Front half of the cover round a robot's wrist; a rear half meets it at the plane x = 0. Origin at the wrist's centre, z up, y along the tilt axis.

Inside is a casting up to x = 118, with a motor hanging to z = -97. What the cover has to suit:

- a reducer on top, flange 200 mm across, centred on z, at z = 152 to 168;
- a hub of 150 mm on the tilt axis, at the -y side, ending at y = -104, where a fork arm's boss of 152 mm meets it; the arm's face turns past at y = -109;
- a pillar with an M6 thread at x = 100, z = 0, ending at y = 176;
- a strap inside the top, with tapping screws at x = 14 and 40, y = 160;
- a pad outside, with three tapping screws at y = 128, z = 76, 96 and 116;
- an M25 conduit fitting, 22 mm tall, at x = 76, z = 100 on the -y side. It must not touch the fork.

Wiped daily; six a year.

The conduit fitting decides the shape. The fork passes 2 mm from the cover's face at y = -107, so a 22 mm fitting can't stand on it. It sits in a well, 34 mm across, whose floor lies 22 mm inside.

A well, inner bosses and walls that turn in at three sides would need a complicated mould. At six a year I sinter the cover in PA12, 4 mm thick, and paint it.

Below the axis it is a quarter cylinder of 131 mm radius, which clears the casting. The top is flat at z = 159, with an opening 206 mm across that leaves 3 mm round the reducer's flange. The opening for the hub leaves 5, and 4 round the fork's boss.

One M6 screw holds the cover on the pillar, its head sunk in a boss. Two 4.5 mm holes take the strap's screws. A thick land inside the front gives the pad's three screws enough depth. The outer edges are rounded, by 22 mm on the +y side and 12 on the other.

The model, in CadQuery:

```python
"""Front wrist cover."""

import cadquery as cq

SEAM = 1
SEAM_DEEP = 0.8
GLAND = 25  # the thread M25 x 1.5
TAPPING_PILOT = 3.2
A5_HUB = 150
A6_FLANGE = 200

WRIST_R = 131
WRIST_TOP = 159
WRIST_Y = (-107, 205)
WRIST_WALL = 4


def wrist_body(wall=0.0):
    r, top, corner = WRIST_R - wall, WRIST_TOP - wall, 24 - wall
    crown = (  # the crown of the side
        cq.Workplane("XY", origin=(0, WRIST_Y[1] - 700, -300))
        .circle(700 - wall)
        .extrude(600)
    )
    return (
        cq.Workplane("XZ", origin=(0, WRIST_Y[1] + 10, 0))
        .moveTo(-r, 0)
        .threePointArc((0, -r), (r, 0))
        .lineTo(r, top - corner)
        .tangentArcPoint((-corner, corner))
        .lineTo(corner - r, top)
        .tangentArcPoint((-corner, -corner))
        .close()
        .extrude(WRIST_Y[1] + 10 - WRIST_Y[0] - wall)
        .intersect(crown)
        .faces(">Y").edges().fillet(22 - wall)
        .faces("<Y").edges().fillet(12 - wall)
    )


def block(x0, x1, y0, y1, z0, z1):
    return cq.Workplane("XY", origin=(x0, y0, z0)).box(x1 - x0, y1 - y0, z1 - z0, centered=False)


FITTING_R = 16
FITTING_LONG = 22
HEAD_POST = 150
HEAD_CABLE = (76, 100)
HEAD_POST_Y = 26
POST_X = 100
POST_TOP = HEAD_POST_Y + HEAD_POST + WRIST_WALL
SEAM_SCREWS = (14, 40)
FITTING_Y = WRIST_Y[0] + FITTING_LONG
PAD_T = 2
PAD_Y = (-92, 158)
PAD_SCREWS = [(128, z) for z in (76, 96, 116)]

# a shallow groove across its side, which only looks like a seam
cover = (
    wrist_body()
    .cut(block(-200, 200, PAD_Y[1], 300, -SEAM / 2, SEAM / 2))
    .union(wrist_body(SEAM_DEEP))
    .cut(wrist_body(WRIST_WALL))
)
cover = cover.cut(cq.Workplane("XY", origin=(0, 0, WRIST_TOP - 10)).circle(A6_FLANGE / 2 + 3).extrude(10))
cover = cover.cut(cq.Workplane("XZ", origin=(0, -95, 0)).circle(A5_HUB / 2 + 5).extrude(15))

# the well in which the A6 motor's conduit is held
well = cq.Workplane("XZ", origin=(HEAD_CABLE[0], FITTING_Y, HEAD_CABLE[1]))
cover = (
    cover
    .union(well.workplane(offset=-WRIST_WALL).circle(FITTING_R + 4).extrude(WRIST_WALL + FITTING_LONG - 1))
    .cut(well.circle(FITTING_R + 1).extrude(FITTING_LONG + 1))
    .cut(
        cq.Workplane("XZ", origin=(HEAD_CABLE[0], FITTING_Y, HEAD_CABLE[1]))
        .circle((GLAND + 0.5) / 2)
        .extrude(WRIST_WALL + 1, both=True)
    )
)

bosses = (
    cq.Workplane("ZX", origin=(POST_X, POST_TOP - WRIST_WALL, 0))
    .circle(11)
    .extrude(WRIST_WALL + 20)
    .union(block(WRIST_R - 15, WRIST_R, 120, 136, 68, 124))
)
cover = cover.union(wrist_body(1).intersect(bosses))
cover = cover.cut(block(-200, SEAM / 2, -200, 300, -200, 200))

cover = (
    cover
    .copyWorkplane(cq.Workplane("ZX", origin=(POST_X, POST_TOP + 20, 0)))
    .pushPoints([(0, 0)])
    .cboreHole(6.6, 11, 20, depth=20 + WRIST_WALL + 1.5)
    .copyWorkplane(cq.Workplane("XY", origin=(0, 160, WRIST_TOP)))
    .pushPoints([(x, 0) for x in SEAM_SCREWS])
    .hole(4.5, depth=WRIST_WALL + 1.5)
    .copyWorkplane(cq.Workplane("YZ", origin=(WRIST_R + PAD_T, 0, 0)))
    .pushPoints(PAD_SCREWS)
    .hole(TAPPING_PILOT, depth=17 + 1.5)
)

result = cover
```
